Warm air from the electronics in a robot's chest has to leave through the back. The back is a painted ABS shell, 3 mm thick and almost flat there, with an opening 44 mm high and 64 mm wide whose corners have a 14 mm radius. What is needed is the insert that fills this opening, lets air out and keeps fingers out. It is fitted from inside the shell, carries no load, and must not stand proud of the outer surface. The yearly need is 12, in an indoor exhibition.

Fitted from inside, the insert needs a rim that it can't be pushed out past. The rim is 3 mm wider than the opening all round and 1.5 mm thick, and lies 0.5 mm off the shell's inner face, which leaves a gap for adhesive. With nothing to hold that gap, an insert pushed home where the shell is flat would stand 0.5 − 0.4 = 0.1 mm proud. So four pads on the rim, 2.4 mm across and 0.5 mm high, meet the shell above and below the opening, 15 mm to either side of its middle, where the shell curves least. The insert is taped against them from inside while the adhesive cures. Its body then reaches 2.6 mm into the 3 mm shell, which leaves a recess of 0.4 mm.

The body is 0.25 mm smaller than the opening on every side and ends 0.4 mm below the outer surface, so paint and a slight curve in the shell don't make it stand out. Five slots, 44 × 3 mm at 7 mm pitch, give about 650 mm² of free area. A finger doesn't enter 3 mm, and the bars between are 4 mm wide.

Printing in PA12 makes rim, pads, body and slots in one piece without a tool, which suits a dozen a year.

The model, in build123d:

```python
"""Vent. A slotted insert, bonded into the back from inside.

Drawn lying: x runs up the body, y across it and z out through the back. The origin is at the torso's foot, so the insert's middle is at x = 486.
"""

from bisect import bisect
from build123d import *

TORSO_WALL = 3
TORSO = [(0, 176, -104, 118, 2.6), (36, 181, -109, 133, 2.7), (78, 179, -107, 140, 2.7), (139, 160, -88, 137, 2.7), (204, 126, -66, 121, 2.7), (259, 113, -66, 114, 2.7),
         (319, 122, -81, 125, 2.8), (379, 140, -94, 140, 3), (459, 161, -98, 151, 3.3), (514, 161, -87, 151, 3.3), (544, 151, -73, 146, 3.3), (562, 134, -60, 139, 3.3)]
VENT_AT, VENT_SIZE = 486, (44, 64)  # the dark insert in the upper back


def between(rows, s):
    """The row at distance s, on curves that pass through the given rows and never overshoot them."""
    rates = [[(v - u) / (b[0] - a[0]) for u, v in zip(a, b)] for a, b in zip(rows, rows[1:])]
    slopes = [rates[0], *([2 * p * q / (p + q) if p * q > 0 else 0 for p, q in zip(a, b)] for a, b in zip(rates, rates[1:])), rates[-1]]
    k = min(max(bisect([r[0] for r in rows], s) - 1, 0), len(rows) - 2)
    h = rows[k + 1][0] - rows[k][0]
    t = (s - rows[k][0]) / h
    return [(1 + 2 * t) * (1 - t) ** 2 * a + t * (1 - t) ** 2 * h * p + t * t * (3 - 2 * t) * b + t * t * (t - 1) * h * q for a, b, p, q in zip(rows[k], rows[k + 1], slopes[k], slopes[k + 1])]


def outline(*corners):
    """A flat face from its corners (x, y[, radius])."""
    face = Face(Wire.make_polygon([c[:2] for c in corners]))
    for x, y, *radius in corners:
        if radius:
            face = face.fillet_2d(radius[0], [face.vertices().sort_by_distance((x, y, 0))[0]])
    return face


def prism(face, plane, start, end):
    """The face, laid on the plane and drawn along its normal."""
    return Solid.extrude(plane.offset(start) * face, plane.z_dir * (end - start))


def vent_outline(grow):
    x, y, r = VENT_SIZE[0] / 2 + grow, VENT_SIZE[1] / 2 + grow, 14 + grow
    return Pos(VENT_AT, 0) * outline((-x, -y, r), (x, -y, r), (x, y, r), (-x, y, r))


back = between(TORSO, VENT_AT)[3]
with BuildPart() as vent:
    add([prism(vent_outline(-0.25), Plane.XY, back - TORSO_WALL - 2, back - 0.4), prism(vent_outline(3), Plane.XY, back - TORSO_WALL - 2, back - TORSO_WALL - 0.5)])
    with BuildSketch(Plane.XY.offset(back - TORSO_WALL)), Locations((VENT_AT, 0)), GridLocations(47, 30, 2, 2):  # pads on the rim, which hold the adhesive's gap
        Circle(1.2)
    extrude(amount=-1)
    with BuildSketch(Plane.XY.offset(back)), Locations((VENT_AT, 0)), GridLocations(7, 0, 5, 1):
        SlotOverall(44, 3, rotation=90)
    extrude(amount=-8, mode=Mode.SUBTRACT)

result = vent.part
```
